Each side of a robot's wrist has a window, over a belt drive on the left and cables on the right. One cover should suit both. Datum: the hinge axis on the sealing face, x forwards, heights outwards.

- Window: 35.5 mm radius round the origin and 14.3 mm radii round (-112, ±20.5), with a flat rim 9 mm wide.
- M3 threads, 6.5 mm deep, at (39.2, 0), (24, ±31), (-28, ±38.6), (-74, ±38.4) and (-120, ±36.4).
- Pulleys at the origin and at (-103.5, 0), up to 13 mm in radius, turn up to 11.5 mm above the face.
- A 2 mm foam seal lies on the rim and must end up 1.35 mm thick.
- It gets knocks from students, and cables glide on its inside. It should be flame retardant, with no sharp edges.
- 4,000 a year.

The window is the same above and below its centre line, so one moulding fits both sides, and 4,000 a year pays for the mould. PC-ABS V0 is tough against knocks and flame retardant.

The cover is a shell with a 2.5 mm wall. Its sides rise 10 mm, then slope to a crown at 14.5 mm. On the seal, the inside of the crown is 13.35 mm above the face, so the pulleys clear it by 1.85 mm, and by about 1.4 mm where the crown slopes off behind the rear one. The crown stiffens the large face, and rounded edges of 5 mm and more shed knocks.

Nine screw bosses merge into the side wall. Each ends in a 5.2 mm spacer that stands 1.35 mm below the rim. It lands on metal and so sets the seal's thickness. The heads sit in 6.2 mm wells on 5.35 mm of plastic, out of the way of cables and sleeves. The mouths of the wells are rounded by 0.5 mm: left sharp, they would have lips of as little as 45 degrees where they cut the cover's rounded edge.

The part in CadQuery (millimetres):

```python
"""Wrist cover. Y points outwards from its rim, which stands 1.35 above the sealing face."""

import math
import cadquery as cq

CLEAR = {3: 3.4, 4: 4.5, 5: 5.5, 6: 6.6, 10: 11}
COVER_WALL, WELL_D, MOUTH_R = 2.5, 6.2, 0.5
GASKET_GAP = 1.35
SPACER_D = 5.2
SIDE = [(0, 0, 44.2), (-112, 20.5, 23), (-112, -20.5, 23)]
RIM, HEIGHT, SLOPE, EDGE, SEAT = 10, 14.5, 20, 5, 4
SCREWS = [(39.2, 0), *[(x, side * z) for x, z in ((24, 31), (-28, 38.6), (-74, 38.4), (-120, 36.4)) for side in (1, -1)]]


def line_normals(ring):
    """The outward angles of the straight lines that join each circle (x, z, r) to the next."""
    return [math.atan2(b[1] - a[1], b[0] - a[0]) - math.acos((a[2] - b[2]) / math.dist(a[:2], b[:2])) for a, b in zip(ring, ring[1:] + ring[:1])]


def outline(circles, inset=0.0, y=0.0):
    """The closed line in the plane at y that runs anticlockwise round circles (x, z, r)."""
    ring = [(x, z, r - inset) for x, z, r in circles]
    normals = line_normals(ring)
    on = lambda c, turn: cq.Vector(c[0] + c[2] * math.cos(turn), y, c[1] + c[2] * math.sin(turn))
    edges = []
    for k, circle in enumerate(ring):
        come, go = normals[k - 1], normals[k]
        swing = (go - come) % math.tau
        edges.append(cq.Edge.makeThreePointArc(on(circle, come), on(circle, come + swing / 2), on(circle, go)))
        edges.append(cq.Edge.makeLine(on(circle, go), on(ring[(k + 1) % len(ring)], go)))
    return cq.Wire.assembleEdges(edges)


def nearest(circles, at):
    """The point (x, z) of the outline round circles that is nearest to a point inside it."""
    def reach(turn):
        return max((x - at[0]) * math.cos(turn) + (z - at[1]) * math.sin(turn) + r for x, z, r in circles)

    turns = line_normals(circles) + [math.atan2(at[1] - z, at[0] - x) for x, z, _ in circles]
    turn = min(turns, key=reach)
    return at[0] + reach(turn) * math.cos(turn), at[1] + reach(turn) * math.sin(turn)


def tiers(circles, *levels):
    """A solid along Y through an outline at levels (y, inset)."""
    return cq.Solid.makeLoft([outline(circles, inset, y) for y, inset in levels], True)


def boss(at, d, start, end, draft):
    """A round boss along Y, d across at its end and wider by the draft at its start."""
    length = abs(end - start)
    return cq.Solid.makeCone(d / 2 + length * math.tan(math.radians(draft)), d / 2, length,
                             cq.Vector(at[0], start, at[1]), cq.Vector(0, math.copysign(1, end - start), 0))


def dome(wall=0.0):
    """A crowned lid along Y; with a wall, the hollow under it."""
    rim, top = RIM - wall, HEIGHT - wall
    return (
        cq.Workplane(obj=tiers(SIDE, (0, wall), (rim, wall + rim / 16), (top, SLOPE)))
        .edges(">Y").fillet(25)
        .edges().filter(lambda e: abs(e.Center().y - rim) < 0.01).fillet(EDGE - wall)
    )


def is_mouth(edge):
    p = edge.positionAt(0.5)
    return p.y > RIM - 1 and min(math.dist((p.x, p.z), at) for at in SCREWS) < WELL_D / 2 + 0.3


hollow = dome(COVER_WALL)
for at in SCREWS:  # each boss runs out into the wall
    x, z = nearest(SIDE, at)
    hollow = hollow.cut(tiers([(*at, WELL_D / 2 + 1.5), (x, z, WELL_D / 2 + 0.5)], (-1, 0), (HEIGHT, -0.35)))

shot = dome()
for at in SCREWS:
    shot = shot.union(boss(at, SPACER_D, 0, -GASKET_GAP, 1))
for at in SCREWS:
    shot = shot.cut(boss(at, WELL_D, HEIGHT + 1, SEAT, 1))
    shot = shot.cut(boss(at, CLEAR[3], SEAT + 1, -GASKET_GAP, 0.6))
shot = shot.edges().filter(is_mouth).fillet(MOUTH_R)  # their lips are acute where they cut the rounded edge

result = shot.cut(hollow)
```
